- Links an excavator bucket to its hinge and to the cylinder that turns it. A pair works side by side; 10,000 a year.
- Datum: the bucket's hinge, an M3 screw. x runs along the bucket's top slat, away from the hinge; y points out of the bucket.
- The cylinder's rod turns on an M3 screw at (0, 35) and pushes with up to 18 N, shared by the pair.
- The top slat is 3 mm thick, its mid-plane at y = 3. It runs from x = 8 to 42.7 and crosses this piece at right angles. It has a slot 3.15 mm wide and 10 mm deep, from the edge nearest the hinge.
- The stick runs 0.5 mm beside the inner face.
- Lentils, beads, some water.

The ear has to cross the slat and pass the rod's push into it, so I halve the two together. The slat is open from x = 8 to 18; the ear gets the opposite slot, 9.5 mm deep from its front end at x = 27.5. Glued, they grip each other over 19.5 mm.

It is laser-cut from 3 mm plywood. The block about the hinge is 32.5 x 15 mm, with wood above and below the slat. From it an arm 10.5 mm wide rises to the rod's screw, leaning so that its root lands over the slat and not over the hinge.

Each ear takes 9 N. The arm's root lies 25 mm below the screw and 11.5 mm to the side, so 27.5 mm from it, and near mid-travel the push comes square to the arm: that is 248 N mm over a section modulus of 55 mm³, or 4.5 MPa. Both pivots are plain 3.2 mm holes.

The part in FreeCAD (millimetres):

```python
"""Bucket ear. About the bucket's hinge; x runs down the top slat."""

import FreeCAD as App
import Part
from FreeCAD import Vector

T = 3
TAB_PLAY = 0.15  # a slot is this much over its tab, and white glue fills it
LEAD_IN = 0.5  # on tabs and at the mouths of halvings
PIN_HOLE = 3.2
CORNER = 2
EAR_LEVER, EAR_W, EAR_ROOT = 35, 10.5, (11.5, 10)
EAR_BLOCK = (-5, 27.5, -5, 10)  # x from, x to, y from, y to, about the hinge
EAR_SLAT = (8, 3)  # the top slat's edge, from the hinge
EAR_LAP = 10


def halving(depth, heading):
    """An open slot that takes a crossing plate; its mouth is at the origin."""
    half = (T + TAB_PLAY) / 2
    points = [(0, -half - LEAD_IN), (LEAD_IN, -half), (depth, -half), (depth, half), (LEAD_IN, half), (0, half + LEAD_IN)]
    outline = Part.makePolygon([Vector(x, y, 0) for x, y in points + points[:1]])
    slot = Part.Face(outline).extrude(Vector(0, 0, T))
    return slot.rotated(Vector(0, 0, 0), Vector(0, 0, 1), heading)


x0, x1, y0, y1 = EAR_BLOCK
pin = Vector(0, EAR_LEVER, 0)

block = Part.makeBox(x1 - x0, y1 - y0, T, Vector(x0, y0, 0))
block = block.makeFillet(CORNER, [e for e in block.Edges if e.BoundBox.ZLength > T / 2])

arm = Vector(*EAR_ROOT, 0) - pin
foot = pin + arm * 1.2
along = Vector(arm).normalize() * (EAR_W / 2)
side = Vector(-along.y, along.x, 0)
outline = Part.Wire([
    Part.LineSegment(pin - side, foot - side).toShape(),
    Part.Arc(foot - side, foot + along, foot + side).toShape(),
    Part.LineSegment(foot + side, pin + side).toShape(),
    Part.Arc(pin + side, pin - along, pin - side).toShape(),
])
lever = Part.Face(outline).extrude(Vector(0, 0, T))

ear = block.fuse(lever).removeSplitter()
slot = halving(x1 - EAR_SLAT[0] - EAR_LAP, 180)  # for the top slat
ear = ear.cut(slot.translated(Vector(x1, EAR_SLAT[1], 0)))
for centre in (Vector(0, 0, 0), pin):
    ear = ear.cut(Part.makeCylinder(PIN_HOLE / 2, T, centre))

result = ear
Part.show(result)
```
